- One stands at each end of an ion pump's element. It holds the live anode through ceramic standoffs, and two earthed cathode plates.
- Heights are from the floor it stands on; lengths from the pump's middle; widths from its centreline.
- Two standoffs end in 4.8 mm spigots, on the centreline at heights 24.7 and 44.7 mm. The 16 mm shields under them bear at length 89.7 mm, give or take the welded anode's scatter.
- Cathodes: inner faces 20.5 mm either side of the centreline. Each takes two M3 screws here, at length 81.4 mm and heights 10.7 and 58.7 mm, with 7 mm washers under the nuts.
- The anode, at 7 kV, ends at 70.9 mm and needs 4 mm clear. The pump's end wall is at 97.7 mm.
- Carries half the element, about 2.2 N, and earths the cathodes, both through its lower edge, which is TIG welded to the floor in short stitches.
- High vacuum, 250 °C bake, magnetic field of about 0.1 T.
- 800 a year, without press tools.

One part has to face the standoffs and both cathodes, so it is a channel: a web across the pump's end and a leg along each cathode. It is laser cut from 1.21 mm 304L and bent twice, which needs no press tool. The steel is non-magnetic and bears the bake.

The channel is 41 mm wide outside, so the cathodes lie flat on its legs at their set distance. Two 5 mm holes in the web take the standoffs' spigots.

The screw holes in the legs are slots, 5.6 x 3.6 mm, lying along the pump. They let the bracket move 1.3 mm either way on an M3 screw, so it can be pushed snug against the standoffs before the screws are tightened. The 15 mm legs support the 7 mm washers over that whole travel, and end 5 mm short of the anode.

At 69.4 mm high, its holes lie evenly about mid-height. It fits either end, either way up.

The model, in build123d:

```python
"""Bracket. The origin is on the web's outer face, on the centreline at mid-height:
34.7 mm over the floor and 90.9 mm from the pump's middle, which lies toward -x."""

from build123d import *

YOKE_H = 72
COVER_T = 1.21
BASE_Z = COVER_T  # underside of the pump's floor, over the bench; the bracket stands on the floor's top, WALL higher
FIELD_Z = BASE_Z + YOKE_H / 2
WALL = 2.28
CELL_D = 20
CELL_L = 27
ROWS = 3
SPIGOT_HOLE = 5
BRACKET_T, BRACKET_R, BRACKET_LEG = 1.21, 1.25, 15
CATHODE_GAP = 7
SCREW_INSET = 9.5
SCREW_Z = 24
SCREW_HOLE = 3.6
SCREW_SLOT = 5.6  # the brackets are pushed snug on the standoffs before the screws are tightened
ANODE_Z = FIELD_Z + 1  # the lowest cells stand 4.7 over the floor
BRACKET_W = CELL_L + 2 * CATHODE_GAP
BRACKET_H = 2 * (ANODE_Z - BASE_Z - WALL)


def channel(width, depth, t, r):
    """Section of a bent U: the outside of its web on x = 0, its legs toward -x."""
    with BuildSketch() as section:
        with Locations((-depth, 0)):
            RectangleRounded(2 * depth, width, r + t)
            RectangleRounded(2 * (depth - t), width - 2 * t, r, mode=Mode.SUBTRACT)
        Rectangle(depth, width, align=(Align.MAX, Align.CENTER), mode=Mode.INTERSECT)
    return section.sketch


with BuildPart() as p:
    with BuildSketch():
        add(channel(BRACKET_W, BRACKET_LEG, BRACKET_T, BRACKET_R))
    extrude(amount=BRACKET_H / 2, both=True)
    with Locations(Plane.YZ), GridLocations(0, CELL_D, 1, ROWS - 1):
        Hole(SPIGOT_HOLE / 2)
    with BuildSketch(Plane.XZ), Locations((-SCREW_INSET, 0)), GridLocations(0, 2 * SCREW_Z, 1, 2):
        SlotOverall(SCREW_SLOT, SCREW_HOLE)
    extrude(amount=BRACKET_W / 2, both=True, mode=Mode.SUBTRACT)

result = p.part
```
